- Connects a plug-in switch box to the earth bar of a bus duct, before the phases connect and until after they part.
- Datum: outer face of the box's back wall for depth; middle phase for height.
- Earth bar: lower face at height 59 mm; it may sit 0.5 mm higher or lower.
- All bars have level front edges. The phase contacts first touch when those edges are 44 mm deep, or 45 mm with the same play. Earth must lead by 3 mm.
- Nothing may reach deeper than 56 mm.
- The earth lug's M5 screw comes through the wall at height 95 mm; the stab must connect to it.
- The wall is solid steel above height 36 mm.
- Plugged in a few times a year, then left for years.
- 1,500 a year.

The bar offers one face, so a single leaf that bends against it is enough. Its pressure must last for years at rest, which points to mill-hardened beryllium copper. I laser cut the 1.6 mm strip, form it and silver plate it. Beryllium fume harms the lungs, so the strip must be cut in an enclosed laser with filtered extraction.

The foot lies flat on the wall under the lug's screw, with a rivet 30 mm lower to stop it turning. From height 54 mm the leaf slopes up to a crown at 61.5 mm, 2.5 mm above the bar's face. Beyond the crown, a lip leans away by 30 degrees and ends 54 mm deep.

The lip meets the bar at a depth of 49.5 mm, or 48.7 mm if the bar sits 0.5 mm high. Earth therefore still leads by almost 4 mm.

I estimate 60 N on the bar, to be tested. Over the 42.7 mm leaf that is 2.56 N m. The weakest section, 18 mm wide less the 3.1 mm rivet hole, sees 2,560 / 6.36 = 403 MPa, which hardened strip stands.

The model, in build123d:

```python
"""Earth stab. Behind the back wall, on the lug's screw. At rest; the duct's earth bar, which it meets first, bends it by EARTH_PRESS.

x runs along the box, y up from its lower wall, z out from the inner face of its back wall into the box.
The middle phase is at y = CENTRE and the wall's outer face at z = -SHEET; depth runs from there toward -z."""

from math import cos, radians, sin
from build123d import *

SHEET = 1.5
M5_CLEAR = 5.5
RIVET_HOLE = 3.1
CENTRE = 95
EARTH_BAR = 59
STAB_T = 1.6
EARTH_X = 463
EARTH_YS = (190, 139)
EARTH_SCREW, EARTH_RIVET = (EARTH_X, EARTH_YS[0]), (468, 160)
EARTH_STAB_W, EARTH_ROOT_Y, EARTH_CROWN_Z, EARTH_PRESS = 18, 149, -45, 2.5


def polar(r, angle, origin=(0, 0)):
    return origin[0] + r * cos(radians(angle)), origin[1] + r * sin(radians(angle))


def outline(*points):
    """A face through (x, y) or (x, y, corner radius)."""
    with BuildSketch() as face:
        Polygon(*[p[:2] for p in points])
        for x, y, r in (p for p in points if len(p) == 3):
            fillet(face.vertices().sort_by_distance((x, y, 0))[0], r)
    return face.face()


def discs(d, points):
    return [Pos(*p) * Face(Wire.make_circle(d / 2)) for p in points]


def strip(t, *points):
    """The section of a bent strip: its middle runs through (x, y) or (x, y, inside radius)."""
    at = [Vector(p[:2]) for p in points]
    normals = [(b - a).normalized().rotate(Axis.Z, 90) for a, b in zip(at, at[1:])]
    sides = {1: [], -1: []}
    for p, v, m, n in zip(points, at, normals[:1] + normals, normals + normals[-1:]):
        for side, corners in sides.items():
            corner = v + (m + n) * (side * t / 2 / (1 + m.dot(n)))
            corners.append((corner.X, corner.Y, *[r + t * (m.cross(n).Z * side < 0) for r in p[2:]]))
    return outline(*sides[-1], *sides[1][::-1])


def pad(faces, z0, z1, taper=0, mode=Mode.ADD):
    """Extrudes faces from z0 to z1 in the part being built; with a taper they narrow toward z1."""
    for face in faces if isinstance(faces, list) else faces.faces():
        solid = extrude(face, abs(z1 - z0), dir=(0, 0, 1), taper=taper, mode=Mode.PRIVATE)
        add(Pos(0, 0, z0) * (solid if z1 > z0 else solid.mirror(Plane.XY)), mode=mode)


def pocket(faces, z0, z1, taper=0):
    pad(faces, z0, z1, taper, Mode.SUBTRACT)


t, z, r = STAB_T, -SHEET - STAB_T / 2, 2 * STAB_T
crown = [(CENTRE + EARTH_BAR + EARTH_PRESS - t / 2, EARTH_CROWN_Z + k * 1.5, r) for k in (1, -1)]
with BuildPart() as stab:
    section = strip(t, (EARTH_YS[0] + 8, z), (EARTH_ROOT_Y, z, r), *crown, polar(10, -120, crown[1]))
    extrude(Plane.YZ.offset((EARTH_X + EARTH_RIVET[0]) / 2) * section, EARTH_STAB_W / 2, both=True)
    pocket(discs(M5_CLEAR, [EARTH_SCREW]) + discs(RIVET_HOLE, [EARTH_RIVET]), 0, 2 * z)

result = stab.part
```
